Each scrap hopper under the cutting table has two sloping sheets and needs an end wall at either end. The end walls also hang the hopper from the bed.

Datum: the hopper's middle, level with the slopes' upper edges. The slopes' undersides fall at 32° from 790 mm out to 370 mm out, then drop 22 mm straight down. They are welded to your part.

A cross member stands against the wall's outer face, with its top 4.6 mm above the datum. It is a tube 100 mm wide, with its edges rounded to 12 mm, and is shared with the next hopper's end, except at the two ends of the row. The member at the hopper's other end stands 964 mm away, face to face, and the slopes are 960.2 mm long. A separate 1400 × 100 mm heat shield lies on top, held by M6 screws 460 mm to each side and 25 mm in from the member's face. Table seats occupy the member's top from 706 mm outward.

Allow 420 N per end, with cut-outs jammed in the hopper. Slag arrives hot. We make 1200 a year.

One folded sheet can close the hopper and hang it, so no separate hangers are needed. It is 1.9 mm S235, laser cut and folded once.

The wall is a trapezium, 1604 mm wide at the top and 764 mm at the mouth. It runs 12 mm further out than the slopes at both levels, which leaves an edge for a weld from outside. It ends level with the slopes' lips.

The top folds outward into a flange of 49.5 mm. Two hoppers meet on each shared 100 mm member, where their flanges stay 5 mm apart, or 1 mm if both hoppers are pushed up against it. The flange is 1400 mm long and clears the table seats by 6 mm at each end. Two slots take the shield's M6 screws, which clamp shield and hopper together. The shield covers the thin flange from the beam, all but a strip along the fold, 2 mm wide, or 4 mm where the hopper is pushed away from the member.

The wall hangs 2 mm from the member's face, so the 420 N acts close to the fold and bends the flange only a little.

Those 2 mm are there to get the hopper in. With slopes of 960.2 mm it would measure 964 mm over its two walls, and the members stand 964 mm apart. A welded bed and a welded hopper can each be a millimetre or two out, so it might not go in. The slopes' designer is therefore asked to shorten them by 4 mm to 956.2 mm, which leaves 2 mm at each end. The intake hood on one slope ends at one of the walls, and has to be 2 mm shorter too. The flange's slots are 7 × 11 mm, long across the member and centred 27 mm from the wall's outer face, so the screws still find their threads with the hopper pushed against either member.

With the hopper against one member, the wall hangs 4 mm from the other. With the member's rounded edge, the flange there bears from 16 mm out, and the load's lever is 17 mm. Even if only 100 mm of flange at each screw carries the 420 N, it is stressed to 59 N/mm², against a yield of 235 N/mm².

CAD program (build123d, mm):

```python
"""Hopper end. The origin lies on the wall's outer face, midway between the slopes and level with their upper edges; y runs outward over the cross member."""

import math
from itertools import pairwise
from types import SimpleNamespace as Sizes
from build123d import *

Z = Vector(0, 0, 1)
T2 = 1.9
T13 = 12.7
TOP = 640
CROSS = (100, 150, 6)
ZONE = 1064
TABLE_SIDE = (80, 120, 5)
CROSS_TOP = TOP - TABLE_SIDE[1] - 2 * T13
PLAY = 2  # between each end wall and its cross member
HOPPER = Sizes(top=790, mouth=370, z=490, slope=32, lip=22, upstand=28, length=ZONE - CROSS[0] - 2 * T2 - 2 * PLAY, flange=49.5)
SLOT = (7, 11)  # for the shield's M6 screws, long across the member
SHIELD, SHIELD_SCREW_X, SHIELD_SCREW_Y = (1400, 100), (-460, 460), 25


def tan(degrees):
    return math.tan(math.radians(degrees))


def both(half, middle=0):
    return middle - half, middle + half


def grid(xs, ys, zs=0):
    xs, ys, zs = (v if isinstance(v, (list, tuple)) else [v] for v in (xs, ys, zs))
    return [(x, y, z) for x in xs for y in ys for z in zs]


def windows(points, w, h, r, depth, plane=Plane.XY):
    """Openings with round corners, cut to both sides of the plane; slots, if r is half the width."""
    with BuildSketch(plane) as openings:
        with Locations(*[p[:2] for p in points]):
            if 2 * r < min(w, h):
                RectangleRounded(w, h, r)
            else:
                SlotOverall(max(w, h), min(w, h), rotation=0 if w > h else 90)
    extrude(openings.sketch, depth, both=True, mode=Mode.SUBTRACT)


def slab(corners, thickness, plane=Plane.XY, r=0, mode=Mode.ADD):
    with BuildSketch(plane) as outline:
        Polygon(*corners, align=None)
        if r:
            fillet(outline.vertices(), r)
    extrude(outline.sketch, thickness, dir=plane.z_dir, mode=mode)


def fold(plane, path, span, t, rolled=None):
    """Folded sheet: path is one face of its section, the metal lies to the left, and span runs along the plane's normal.
    Bends have an inside radius of t; rolled gives the outside radius of the corners that it numbers."""
    points = [Vector(p) for p in path]
    lefts = [Z.cross((b - a).normalized()) for a, b in pairwise(points)]
    mitres = [lefts[0], *((a + b) / (1 + a.dot(b)) for a, b in pairwise(lefts)), lefts[-1]]
    behind = [p + m * t for p, m in zip(points, mitres)]
    start, end = sorted(span) if isinstance(span, tuple) else both(span / 2)
    with BuildSketch(plane.offset(start)) as section:
        Polygon(*[(p.X, p.Y) for p in points + behind[::-1]], align=None)
        for k, (a, b) in enumerate(pairwise(lefts), 1):
            outside = (rolled or {}).get(k, 2 * t)
            corners = (points[k], behind[k]) if a.cross(b).Z > 0 else (behind[k], points[k])
            for corner, r in zip(corners, (outside, outside - t)):
                fillet(section.vertices().sort_by_distance(corner)[0], r)
    extrude(section.sketch, end - start, dir=plane.z_dir)


def hopper_z(x):
    """Height of the slope's underside, from its upper edge."""
    return (abs(x) - HOPPER.top) * tan(HOPPER.slope)


top, low, margin = CROSS_TOP - HOPPER.z, hopper_z(HOPPER.mouth) - HOPPER.lip, 12
half = [(HOPPER.mouth + margin, low), (HOPPER.top + margin, -margin), (HOPPER.top + margin, 0)]
with BuildPart() as end:
    slab([*half, *[(-x, z) for x, z in half[::-1]]], T2, Plane.XZ)
    fold(Plane.YZ, [(0, -margin), (0, top), (HOPPER.flange, top)], SHIELD[0], T2)
    windows(grid(SHIELD_SCREW_X, PLAY + CROSS[0] / 2 - SHIELD_SCREW_Y), *SLOT, SLOT[0] / 2, 2 * T2, Plane.XY.offset(top))

result = end.part
```
